The left eye of our animatronic kit needs its upper lid. It turns about a sideways axis through the eye's centre, which is the datum, and it is blue.

- Eye: it sweeps up to 16.4 mm from the centre and is fitted from behind, through the lid.
- Pivots: an M3 screw on each side, locked elsewhere, reaches in to 16.1 mm from the centre.
- Lower lid: its ears sit on the same screws, from 16.5 to 18.0 mm on both sides.
- Uprights: at 19.8 mm on both sides.
- Drive: a link 2.6 mm thick runs in a plane 13.5 to 16.1 mm to the left of the centre. A 2 mm screw pins it to the lid, about 17 mm from the axis. It pushes or pulls with up to 13 N.

The lid travels 45°. Wide open, its front edge must stand about 37° above the horizontal; shut, 8° below, where it meets the lower lid. One per kit, 300 kits a year, indoors.

A lid that turns close round a ball is a slice of a spherical shell. In PLA by filament printing it needs no mould and comes in the right colour.

The shell runs from 17.7 to 19 mm radius, so it clears the eye by 1.3 mm. It spans 78° forward from its rear rim. The rim is thicker, out to 20 mm and 4 mm wide, and carries the drive lug. Its bore opens toward the rear to lead the eye in.

The ears must fit between the lower lid's, which end at 18.0 mm, and the upright at 19.8. They lie from 18.15 to 19.65 mm: 1.5 mm thick with 0.15 mm free on each face. Their 3.3 mm holes turn on the M3 screws. If one ear takes all 13 N, the pressure is 13 / (3 × 1.2) = 3.6 MPa, with 0.3 mm off for the hole's lead-in.

The lug ends 13.3 mm to the left, 0.2 mm short of the link. Its 1.6 mm pilot, 17.1 mm from the axis, grips the 2 mm screw. Beside it the rim is cut away for the link.

The model, in build123d:

```python
"""Upper lid left."""

import math
from build123d import *

EYE_X = 38
PLAY = 0.3  # between printed pieces that move
SIDE_PLAY = PLAY / 2  # at each face of what turns between two uprights
FIT = 0.2  # round what is seated in a print, and at the faces of a link, where its screw sets the play
LEAD_IN = 0.3  # at the mouths of pockets and pilot holes
M3_FREE = 3.3
ST2_GRIP = 1.6
HORN_FACE = 15.3
BLOCK_X = 36
LID_IN, LID_OUT, RIM_R, RIM_W, RIM_LEAD = 17.7, 19, 20, 4, (0.6, 1.4)
UPPER_WEDGE, LOWER_WEDGE = 78, 72
BAY = 19.8  # to each upright
EAR_R, EAR_T, EAR_OUT, EAR_ROOM = 4, 1.5, BAY - SIDE_PLAY, 4.6
LUG_PIN, LUG_TOP, LUG_DEPTH, LUG_BLEND = (RIM_W / 2, 17), 19.2, 5, 8
LINK_X = BLOCK_X + HORN_FACE + FIT
LINK_W = 5
LUG_X = LINK_X - FIT - EYE_X
LOW = (Align.CENTER, Align.CENTER, Align.MIN)


def block(x, y, z, mode=Mode.ADD):
    """A box between three pairs of limits, in the part being built."""
    with Locations((sum(x) / 2, sum(y) / 2, sum(z) / 2)):
        Box(abs(x[1] - x[0]), abs(y[1] - y[0]), abs(z[1] - z[0]), mode=mode)


def pilot(d, depth):
    """A hole with a lead-in, in the part being built."""
    return CounterSinkHole(d / 2, d / 2 + LEAD_IN, depth, counter_sink_angle=90)


side = -1
up = 1

wedge, ear = (UPPER_WEDGE, EAR_OUT - EAR_T) if up > 0 else (LOWER_WEDGE, EAR_OUT - 2 * EAR_T - SIDE_PLAY)
with BuildPart() as shell:
    with BuildSketch(Plane.XZ):
        Circle(LID_OUT)
        Circle(LID_IN, mode=Mode.SUBTRACT)
        for way in (-1, 1):  # webs that run the shell into the ears
            Polygon(*[(way * x, z) for x, z in ((ear, EAR_R - FIT), (ear + EAR_T - PLAY, EAR_R - FIT), (ear, math.sqrt(LID_OUT**2 - ear**2) - FIT))[::way]], align=None)
        split(bisect_by=Plane.XZ, keep=Keep.BOTTOM)
    revolve(axis=Axis.X, revolution_arc=wedge)
    with BuildSketch(Plane.XZ) as rim:
        Circle(RIM_R)
        Rectangle(LUG_X, LUG_TOP, align=Align.MIN)
        fillet(rim.vertices().group_by(Axis.Y)[-1].sort_by(Axis.X)[0], LUG_BLEND)
        Circle(LID_IN, mode=Mode.SUBTRACT)
        split(bisect_by=Plane.XZ, keep=Keep.BOTTOM)
    extrude(amount=-RIM_W)
    with Locations(Plane.XZ.offset(-RIM_W)):  # lead-in for the eye, which comes in from behind
        Cone(LID_IN + RIM_LEAD[0], LID_IN, RIM_LEAD[1], align=LOW, mode=Mode.SUBTRACT)
    block((LUG_X, RIM_R), (-RIM_W, RIM_W), (LUG_PIN[1] - LINK_W / 2 - 2 * PLAY, RIM_R), Mode.SUBTRACT)  # room for the link
    for way in (-1, 1):
        block((way * EAR_OUT, way * (RIM_R + 1)), (-RIM_R, RIM_R), (-RIM_R, RIM_R), Mode.SUBTRACT)
        with BuildSketch(Plane.YZ.offset(way * (ear if up > 0 else ear + EAR_T))):  # room for the other lid's ear
            Circle(EAR_ROOM)
        extrude(amount=-up * way * EAR_R, mode=Mode.SUBTRACT)
        with BuildSketch(Plane.YZ.offset(way * ear)):
            Circle(EAR_R)
            Rectangle(RIM_W, 7, align=Align.MIN)
        extrude(amount=way * EAR_T)
    with Locations(Plane.YZ):
        Hole(M3_FREE / 2)
    if up > 0:
        with Locations(*[Plane((way * EAR_OUT, 0, 0), z_dir=(way, 0, 0)) for way in (-1, 1)]):
            pilot(M3_FREE, EAR_T)
    with Locations(Plane((LUG_X, *LUG_PIN), z_dir=(1, 0, 0))):
        pilot(ST2_GRIP, LUG_DEPTH)
    if up < 0:
        mirror(about=Plane.XY, mode=Mode.REPLACE)
    if side < 0:
        mirror(about=Plane.YZ, mode=Mode.REPLACE)

result = shell.part
```
